- Holds a servo motor's stator, carries its heat away and joins the front flange to the rear shield. 20,000 a year.
- Datum: front joint face, z = 0, on the shaft axis; Y is up. The shield's joint face is at z = 66.5.
- Stator: 56.08 diameter, steel, z = 11 to 53, put in from the rear. It must stop at z = 11.
- Spigots of 55.97 enter both ends by 4.5, each with an O-ring.
- M3 screws at (±16.5, ±28) reach about 5 in at both ends.
- Flange and shield are 62 square; at the joints both have the housing's recessed corners. M5 mounting bolts at (±24.75, ±24.75), heads 8.5, are put in from behind.
- Power socket on top: seat at y = 31, centre x = -1.5, z = 56; its skirt is 13.8 x 6.8. Two M2 screws, 11 either side, reach 2.5 deep.
- 3.82 N m peak, about 65 W of heat, 80 K of warming, IP67.

The section hardly changes along the length, and the wall over a 56 mm bore in a 62 mm square is only 3 mm at the flats and 1.8 mm at the recessed corners. An extrusion in 6063 needs no draft, so it keeps that wall and conducts well. Recessed corners with a 5.25 mm root radius clear the bolt heads.

One bore of 56 serves both spigots and grips the stator 0.08 tight. With 80 K of warming, aluminium outgrows steel by 0.05, so 0.03 of grip is left for the torque. A shoulder of 54.6 stops the stack at z = 11, and a relief beside it clears the stack's edge. Lead-ins at both ends spare the O-rings.

The leads pass through a 14 x 7 slot, milled from the top. The M2 threads are 3.1 deep and stay blind, so water can't follow them inside. Shallow grooves run along both sides.

CAD program (CadQuery, mm):

```python
"""Stator housing. POWER_AT and STACK_AT count from the motor's mounting face, which lies FRONT_L ahead of z = 0."""

from math import radians, tan
import cadquery as cq

FRAME = 62
HALF = FRAME / 2
ARM_W, ARM_R, RECESS_R, RECESS_LEAN = 38.8, 2, 5.25, 1
FRONT_L = 9
HOUSING_L = 66.5
TIE_X, TIE_Y = 16.5, 28
TIES = [(sx * TIE_X, sy * TIE_Y) for sy in (1, -1) for sx in (1, -1)]
M2 = 2
M3 = 3
M3_DEPTH = 8.5
BORE_D = 56
BORE_LEAD_L, BORE_LEAD_R = 1, 0.35
GROOVE_YS, GROOVE_W, GROOVE_DEPTH = (13.6, 16.4), 1.8, 0.5
LEAD_SLOT_L, LEAD_SLOT_W, LEAD_SLOT_R, POWER_THREAD_DEPTH = 14, 7, 2.5, 3.1
STATOR_STOP_D, STATOR_STOP_L, STATOR_RAMP_L, STATOR_RELIEF = 54.6, 3, 2, 0.25
POWER_X, POWER_AT = -1.5, 65
POWER_SCREW_X = 11
STACK_AT = 20


def slope(length, angle):
    return length * tan(radians(angle))


def socket_plane(x, height, station):
    """The seat of a socket on the top side."""
    return cq.Plane(origin=(x, height, station), xDir=(-1, 0, 0), normal=(0, 1, 0))


def body_outline():
    """The square with four recessed corners, which leave room for the mounting bolts."""
    arm = ARM_W / 2
    root = arm + slope(HALF - arm, RECESS_LEAN)
    corner = [(HALF, arm), (root, root), (arm, HALF)]
    turns = [(1, 0), (0, 1), (-1, 0), (0, -1)]
    points = [(c * x - s * y, s * x + c * y) for c, s in turns for x, y in corner]
    return (
        cq.Sketch()
        .polygon(points + points[:1])
        .vertices("not (>X or <X or >Y or <Y)")
        .fillet(RECESS_R)
        .reset()
        .vertices(">X or <X or >Y or <Y")
        .fillet(ARM_R)
        .reset()
    )


def housing_section():
    """The extruded section, with two grooves near the top and two near the bottom of each side."""
    radius = (GROOVE_W ** 2 / 4 + GROOVE_DEPTH ** 2) / (2 * GROOVE_DEPTH)
    grooves = [(sx * (HALF + radius - GROOVE_DEPTH), sy * y) for y in GROOVE_YS for sx in (1, -1) for sy in (1, -1)]
    return body_outline().push(grooves).circle(radius, mode="s").reset()


def housing_bore_points():
    """From the rear: the stator's seat, a relief, the shoulder that stops the stator, and the seat of the flange's spigot"""
    bore, stop, at = BORE_D / 2, STATOR_STOP_D / 2, STACK_AT - FRONT_L
    return [(bore + BORE_LEAD_R, HOUSING_L), (bore, HOUSING_L - BORE_LEAD_L), (bore, at + 5 * STATOR_RELIEF), (bore + STATOR_RELIEF, at + 2 * STATOR_RELIEF),
            (bore + STATOR_RELIEF, at), (stop, at), (stop, at - STATOR_STOP_L), (bore, at - STATOR_STOP_L - STATOR_RAMP_L), (bore, BORE_LEAD_L), (bore + BORE_LEAD_R, 0)]


seat = cq.Workplane(socket_plane(POWER_X, HALF, POWER_AT - FRONT_L))
bore = (
    cq.Workplane("XZ")
    .polyline([(0, HOUSING_L), *housing_bore_points(), (0, 0)])
    .close()
    .revolve(360, (0, 0, 0), (0, 1, 0))
)
housing = cq.Workplane("XY").placeSketch(housing_section()).extrude(HOUSING_L).cut(bore)
for start in (0, HOUSING_L - M3_DEPTH):
    threads = cq.Workplane("XY", origin=(0, 0, start)).pushPoints(TIES).circle(M3 / 2).extrude(M3_DEPTH)
    housing = housing.cut(threads)

# way for the leads, and two blind M2 threads for the socket
lead_slot = cq.Sketch().rect(LEAD_SLOT_L, LEAD_SLOT_W).vertices().fillet(LEAD_SLOT_R).reset()
housing = (
    housing.copyWorkplane(seat)
    .placeSketch(lead_slot)
    .cutBlind(-HALF / 3)
    .copyWorkplane(seat)
    .pushPoints([(-POWER_SCREW_X, 0), (POWER_SCREW_X, 0)])
    .hole(M2, POWER_THREAD_DEPTH)
)

result = housing
```
